For a slide-in battery pack we need the lower half of the case. Datum: the pack's nose end and underside, on its middle line, y toward the tail, mm.

- Contents: a pouch cell 25 x 40 x 8 on 0.5 tape, from y 18 to 58, needing room 25.5 wide and 9 high to swell. A board 25.2 x 16 lies over the nose end with its underside at z 8.8. Under it hang a socket 9.5 wide and 5.5 deep, facing forward, and a micro-USB B socket facing sideways, toward +x, at y 8.4.
- Lid: 1 thick, closes at z 10.6. It also closes the pack's tail, with a wall at y 64 that is open 18.8 wide up to z 2.55 for a latch.
- Bay: 28.2 wide and 11.8 high. Rails carry the pack at x ±11.15 to ±12.15; outside them the way is free 1.2 deep. A tail wall, its inner face at y 63.4, is there for a latch.

Released by hand, no tools; impossible to insert upside down. The socket is pushed and pulled at every change. 200,000 a year.

Latch, keys and case can all be one ABS moulding, so the pack needs no separate spring or catch.

The latch is a tongue cut from the 1 mm floor, 18 mm wide and 16 mm long. Its barb, 0.9 mm deep, drops behind the bay's tail wall. The tongue runs on past the tail to a lip, where a finger lifts it and then pulls the pack.

Two keys, 0.9 mm high, run along the underside just outside the rails. The right way up they hang in free space. Upside down they make the pack 12.5 mm high, and it won't enter an 11.8 mm bay.

The walls are 1 mm, which leaves the cell 25.6 mm even at the floor. Ribs carry the board at its edge, and another stands behind the socket to take the push of the contacts. The openings for both sockets run up to the rim with leaning sides, so the mould needs no slides. The nose is bevelled to find the bay.

CAD program (CadQuery, mm):

```python
"""Battery tray. The pack's nose end lies at y -21 and its underside at z 13.05."""

import math
import cadquery as cq

WALL = 1.0
DRAFT = 0.6
CORNER_R = 0.5
SHUT_OFF = 3
PCB_T = 0.8
SOCKET = (9.5, 7, 5.5)
SOCKET_Y = -17.4
PACK_W = 27.8
PACK_Y = (-21, 43)
PACK_Z = (13.05, 24.65)
PACK_NOSE = 0.7
KEY_X = (12.45, 13.35)
KEY_H = 0.9
PACK_BOARD, PACK_BOARD_Y, PACK_BOARD_Z, USB_Y, USB_NOTCH = (25.2, 16), -11.8, 22.65, -12.6, (8.3, 3.2)
TONGUE_W, TONGUE_Y, BARB_Y, BARB_H, GRIP = 18, (35, 51), (39.4, 42.2), 0.9, (1.5, 1.6)  # a pinch of 3 N frees the barb


def slab(half, front, rear, r, root, tip):
    """A plan with rounded front corners, drawn from height root to height tip, narrowing by the draft."""
    return (
        cq.Workplane("XY", origin=(0, 0, root))
        .moveTo(half, rear)
        .lineTo(-half, rear)
        .lineTo(-half, front + r)
        .tangentArcPoint((-half + r, front), relative=False)
        .lineTo(half - r, front)
        .tangentArcPoint((half, front + r), relative=False)
        .close()
        .extrude(tip - root, taper=DRAFT)
    )


def ribs(centres, width, length, root, tip):
    """Equal ribs that stand on height root, narrowing by the draft."""
    return cq.Workplane("XY", origin=(0, 0, root)).pushPoints(centres).rect(width, length).extrude(tip - root, taper=DRAFT)


def across(points, x0, x1):
    """A side view drawn out from x0 to x1."""
    return cq.Workplane("YZ", origin=(x0, 0, 0)).polyline(points).close().extrude(x1 - x0)


def notch(half, root, tip):
    """The corners of an opening that widens upwards by the shut-off angle."""
    top = half + (tip - root) * math.tan(math.radians(SHUT_OFF))
    return [(-half, root), (half, root), (top, tip), (-top, tip)]


bottom, rim, half, edge, face = PACK_Z[0], PACK_Z[1] - WALL, TONGUE_W / 2, PACK_BOARD_Y + PACK_BOARD[1] / 2, PACK_BOARD_Z - PCB_T
nose, end, behind, floor = PACK_Y[0], TONGUE_Y[1], SOCKET_Y + SOCKET[1] / 2 + 0.05, bottom + WALL

room = slab(PACK_W / 2 - WALL, nose + WALL, end, 0.8, rim, floor).faces("<Z").edges().fillet(CORNER_R)
tray = slab(PACK_W / 2, nose, PACK_Y[1], 1.2, rim, bottom).cut(room)

# bevelled nose, and the two keys
tray = tray.cut(across([(nose, bottom), (nose + PACK_NOSE, bottom), (nose, bottom + PACK_NOSE)], -PACK_W, PACK_W))
key = across(
    [
        (nose + PACK_NOSE + 0.1, bottom),
        (nose + PACK_NOSE + 0.15, bottom - KEY_H + 0.3),
        (nose + PACK_NOSE + 0.5, bottom - KEY_H),
        (PACK_Y[1] - 0.5, bottom - KEY_H),
        (PACK_Y[1] - 0.4, bottom),
    ],
    *KEY_X,
)
tray = tray.union(key).union(key.mirror("YZ"))

# latch tongue with its barb and thumb lip
slot = (
    cq.Workplane("XY")
    .box(1, end - TONGUE_Y[0], WALL, centered=False)
    .edges("|Z and <Y")
    .fillet(0.45)
    .translate((half, TONGUE_Y[0], bottom))
)
tray = tray.cut(slot).cut(slot.mirror("YZ"))
tongue = across(
    [
        (BARB_Y[0], bottom),
        (BARB_Y[1] - 0.3, bottom - BARB_H),
        (BARB_Y[1], bottom - BARB_H),
        (BARB_Y[1], bottom),
        (end - GRIP[0], bottom),
        (end - GRIP[0] + 0.1, bottom - GRIP[1]),
        (end - 0.4, bottom - GRIP[1]),
        (end, bottom),
        (end, bottom + WALL),
        (BARB_Y[0], bottom + WALL),
    ],
    -half,
    half,
)
tray = tray.union(tongue)

# seats of the board, and the rib that backs the socket, with a cove round each root
seat_x0, seat_x1 = 5, PACK_W / 2 - 0.8
seat_x = (seat_x0 + seat_x1) / 2
ground = cq.Workplane("XY", origin=(0, 0, floor - WALL)).box(200, 200, WALL, centered=(True, True, False))
seats = (
    ground
    .union(ribs([(-8.55, nose + 1.35), (8.55, nose + 1.35)], 1.1, 1.1, floor, face))
    .union(ribs([(-seat_x, edge), (seat_x, edge)], seat_x1 - seat_x0, 1.2, floor, face))
    .union(ribs([(0, behind + 0.55)], 6, 1.1, floor, face - 3))
    .edges(cq.selectors.BoxSelector((-30, -30, floor - 0.01), (30, 30, floor + 0.01)))
    .fillet(CORNER_R)
    .cut(ground)
)
tray = tray.union(seats)

# the openings in the tray's walls for a micro-USB B plug and for the battery socket
usb_notch = (
    cq.Workplane("YZ", origin=(12.4, USB_Y, 0))
    .polyline(notch(USB_NOTCH[0] / 2, face - USB_NOTCH[1], rim))
    .close()
    .extrude(2.6)
)
socket_notch = (
    cq.Workplane("XZ", origin=(0, nose + 1.5, 0))
    .polyline(notch(SOCKET[0] / 2 + 0.1, face - SOCKET[2] - 0.1, rim))
    .close()
    .extrude(2.5)
)
tray = tray.cut(usb_notch).cut(socket_notch)

result = tray
```
